A furnace lid is opened by a knob on an 8 mm rod of stainless steel 304 that stands out from the side of its steel shell, which is 122 mm across with a 2 mm wall. This part joins rod to shell and must take 60 N at the knob's centre, 56 mm out from the wall, at the temperature of a hot lid. Behind the wall, a pocket in the lid's insulation leaves 7 mm of depth and 16 mm of width. The joint is never taken apart; plan for 3,000 a year.

The knob load makes 60 × 56 = 3.4 N m at the wall. A plain hole in the shell would guide the rod over only 2 mm, so I turn a bushing that guides it over 7 mm. S235 is chosen because it welds readily to the steel shell. The weld to the stainless rod takes 309L filler, since plain steel filler could leave it brittle.

- The body is 12 mm across and 5 mm long. It passes through the wall and stands 3 mm proud inside, which gives a run for the welds to shell and rod, hidden from view. It stays within the 7 mm pocket.
- A flange 14 mm across and 2 mm thick stops against the outside of the shell, so the part sets its own depth before welding. A 1 mm chamfer takes off its sharp edge.
- The bore is 8.2 mm: the rod slides in by hand and stands straight.
- It is painted with the lid after welding.

The model, in FreeCAD:

```python
"""Handle boss."""

import FreeCAD as App
import Part
from FreeCAD import Vector

BOSS_FLANGE_D, BOSS_FLANGE_H = 14, 2
BOSS_D = 12
BOSS_L = 5
BOSS_BORE = 8.2

flange = Part.makeCylinder(BOSS_FLANGE_D / 2, BOSS_FLANGE_H)
top_edge = [e for e in flange.Edges if e.BoundBox.ZMin > BOSS_FLANGE_H - 0.01]
flange = flange.makeChamfer(BOSS_FLANGE_H / 2, top_edge)

boss = flange.fuse(Part.makeCylinder(BOSS_D / 2, BOSS_L, Vector(0, 0, -BOSS_L)))
bore = Part.makeCylinder(BOSS_BORE / 2, BOSS_L + BOSS_FLANGE_H + 2, Vector(0, 0, -BOSS_L - 1))
boss = boss.cut(bore).removeSplitter()

result = boss
Part.show(result)
```
